Four people lift a robot into a van, each by one grip. 240 grips are needed a year.

- The grip stands on a 45° sheet face of the body. Datum: the middle between its two fixing points on that face.
- M6 screws come from inside at 52 mm to each side of the datum, square to the face. They reach 9 mm out of it.
- It takes 450 N straight up, so the pull comes at 45° to the face.
- Room for the fingers: at least 75 mm along the face and 22 mm off it.
- It lives outdoors, is held with bare or gloved hands, and gets knocked against van floors.

A grip that is knocked and handled outdoors soon loses any coating, so I take bare 304 stainless rod, bent and polished.

The rod is 18 mm thick for the hand, not for strength. 450 N in the middle of a 104 mm span gives at most 11.7 Nm, or 20 MPa.

The bar's centre stands 34 mm off the face. That leaves 25 mm for the fingers, and 86 mm between the legs. Bends of 20 mm on the centre line are tight for this rod, but they keep 64 mm of the bar straight, and 14 mm of each leg.

Each foot is tapped M6, 11 mm deep, so the screws' 9 mm fit and no head shows outside. Along the face the pull is 318 N at 34 mm. With 9 mm from screw to edge of foot, that adds about 600 N to each screw, which M6 carries easily.

The model, in CadQuery:

```python
"""Handle."""

import cadquery as cq

HANDLE_SPAN = 104
HANDLE_D = 18
HANDLE_HIGH = 34
HANDLE_R = 20
PITCH = {3: 0.5, 4: 0.7, 5: 0.8, 6: 1, 8: 1.25, 10: 1.5, 12: 1.75, 16: 2}


def tapped(body, places, m, depth):
    """Blind threads, with the core drilled three pitches on."""
    core, deep = round(m - PITCH[m], 1), depth + 3 * PITCH[m]
    tool = (
        cq.Workplane("XZ")
        .polyline([(0, 0), (m / 2, 0), (m / 2, depth), (core / 2, depth), (core / 2, deep), (0, deep + 0.3 * core)])
        .close()
        .revolve(360, (0, 0), (0, 1))
    )
    for place in places:
        body = body.cut(tool.translate(place))
    return body


HANDLE_FEET = [(-HANDLE_SPAN / 2, 0, 0), (HANDLE_SPAN / 2, 0, 0)]


def make_handle():
    x, z, r = HANDLE_SPAN / 2, HANDLE_HIGH, HANDLE_R
    line = (
        cq.Workplane("XZ")
        .moveTo(x, 0)
        .lineTo(x, z - r)
        .tangentArcPoint((x - r, z), relative=False)
        .lineTo(-x + r, z)
        .tangentArcPoint((-x, z - r), relative=False)
        .lineTo(-x, 0)
    )
    handle = cq.Workplane("XY").center(x, 0).circle(HANDLE_D / 2).sweep(line)
    return tapped(handle, HANDLE_FEET, 6, 11)


result = make_handle()
```
